Each side of our camera drone stands on one skid, running fore and aft. A nylon tee at the foot of the leg clamps it at mid-length, over 29 mm, in a 16 mm bore. The tee's underside is 10.8 mm below the skid's axis. Rubber caps, 27 mm across with a 15.2 mm bore, push 29 mm onto the ends and add 4 mm beyond each.

Loaded, the craft's centre of mass is at most 435 mm above the ground and may lie somewhat off centre. It has to stand on a 15 degree slope; sideways it tips at 25 degrees. A hard landing on flat ground puts 88 N on each skid. Bent or broken skids are the operator's cost, so keep it cheap. 1,200 a year.

A 15 degree slope needs 435 x tan 15 = 117 mm of reach each way. I make the skid 450 mm long, so its caps bear out to about 224 mm. It then tips fore and aft at 27 degrees, less a little for its own bend. That is about the same as sideways, and there is room for a camera that sits off centre.

It is plain phenolic laminate tube, 16 mm outside and 14 mm inside, sawn to length with no holes. That makes it a cheap spare.

On flat ground it bends only 2.7 mm before the tee touches down, since the caps are 13.5 mm in radius and the tee reaches 10.8 mm. About 9 N at each end does that, with 11 MPa in the tube. The weak case is a landing on one end: 88 N at 200 mm gives some 106 MPa and may break it.

CAD program (CadQuery, mm):

```python
"""Skid."""

import cadquery as cq

SKID_D, SKID_BORE, SKID_L = 16, 14, 450

result = (
    cq.Workplane("YZ")
    .circle(SKID_D / 2)
    .circle(SKID_BORE / 2)
    .extrude(SKID_L)
)
```
